Two pairs of straps hold a wearer's calf in the shin shell of a walking exoskeleton. This is the outer strap of a pair. The inner one, a flap, closes over it.

Angles are from straight ahead, round the leg's axis. The shell is 6 mm thick, 58 mm in outside radius, and ends at 52 degrees on its outer face and 61.5 degrees on its inner one, as its edge is cut straight fore and aft. The strap starts at a slot 48 mm long and 6 mm wide, at 30 degrees. The flap comes round from a matching slot on the other side. It is 45 mm wide and 2 mm thick, has 227 mm of free length, and carries 90 mm of hook tape, 1.5 mm thick, on its inner face.

Calves are 300 to 430 mm round, over a 6 mm foam pad. When the knee drive pushes hardest, each end of a strap pulls 205 N. The wearer's helper opens and closes it daily. It must not come off the shell. 40 a year.

I start from the largest calf. With shell and pad it needs about 413 mm from slot to slot round the back. The flap brings 227 mm, so with 265 mm free here, 79 mm of the hook tape still grips. At 205 N that is 0.06 N/mm² on the tape, which should be tried after many closings. The smallest calf is 130 mm less round and needs about 283 mm, so there the strap's end comes within 18 mm of the flap's slot, past the shell's edge on that side. The helper tucks it under the flap's seam, onto the pad; that end carries no pull.

The strap is 45 mm webbing, 2 mm thick, to match the flap and pass the slot. Its whole outer face is loop pile, so the flap can close anywhere and the strap needs no sizes.

The tail goes through the slot and back under the shell. It meets the strap again beyond the shell's edge, where the two are sewn together. The seam then lies clear of the hard edge, and the loop cannot slip out. About 9 mm of the tail reach past the edge, room for two rows of stitches across the webbing; at 3 mm a stitch, each bears 7 N. With the tail the cut length is about 319 mm.

Past that seam the strap steps inward by 3.5 mm, the thickness of flap and tape, so the flap lies flat over it.

The model, in OpenSCAD:

```openscad
// Calf strap.

$fn = 240;

WEB_T = 2;  // webbing
TAPE_T = 1.5;  // hook tape as it lies in the pile
SHELL_R = 58;
SHELL_T = 6;
SHIN_STRAP_W = 45;
SHIN_SLOT = 30;
SHIN_TAIL = 72;
CALF_STRAP_END = 300;

LAP_T = WEB_T + TAPE_T;
SHIN_STRAP_R = SHELL_R + WEB_T / 2;
SHIN_FOLD_R = (SHELL_T + WEB_T) / 2;

function polar(r, angle) = r * [cos(angle), sin(angle)];

function reversed(points) = [for (i = [len(points) - 1 : -1 : 0]) points[i]];

// The points to the left of a centre line; a move is a length or [turn, radius].
function edge_of(point, way, moves, left, k = 0) =
    k == len(moves) ? [point + polar(left, way + 90)]
    : is_list(moves[k]) ?
        let (
            turn = moves[k][0],
            radius = sign(turn) * moves[k][1],
            centre = point + polar(radius, way + 90),
            n = ceil(abs(turn) * $fn / 360)
        )
        concat(
            [for (i = [0 : n - 1]) centre - polar(radius - left, way + turn * i / n + 90)],
            edge_of(centre - polar(radius, way + turn + 90), way + turn, moves, left, k + 1)
        )
    : concat(
        [point + polar(left, way + 90)],
        edge_of(point + polar(moves[k], way), way, moves, left, k + 1)
    );

// A strip that follows a centre line in the XY plane.
module make_band(start, way, moves, thickness, width) {
    linear_extrude(height = width, center = true)
        polygon(concat(
            edge_of(start, way, moves, -thickness / 2),
            reversed(edge_of(start, way, moves, thickness / 2))
        ));
}

// The tail begins with a short flat beyond the shell's edge, where it is sewn to the strap,
// and runs under the shell and out through the slot.
// At the seam the two are drawn apart by the shell's thickness.
flat = 3;
tail_r = SHIN_STRAP_R - 2 * SHIN_FOLD_R;
begin = SHIN_TAIL - flat / tail_r * 180 / PI;
way = begin + 180;
start = polar(tail_r, begin - 90) - polar(flat, way);

// Past its tail the strap steps in, so that the flap can lie over it.
tight = SHIN_STRAP_R / 3;
inner = SHIN_STRAP_R - LAP_T;
off = norm([SHIN_STRAP_R - tight, WEB_T]);
step = asin(WEB_T / off) + acos((inner - tight) / off);

calf_moves = [
    flat,
    [SHIN_SLOT - begin, tail_r],
    WEB_T,
    [180, SHIN_FOLD_R],
    WEB_T,
    [SHIN_TAIL - SHIN_SLOT, SHIN_STRAP_R],
    WEB_T,
    [step, tight],
    sqrt(pow(off, 2) - pow(inner - tight, 2)),
    [CALF_STRAP_END - SHIN_TAIL - step, inner]
];

make_band(start, way, calf_moves, WEB_T, SHIN_STRAP_W);
```
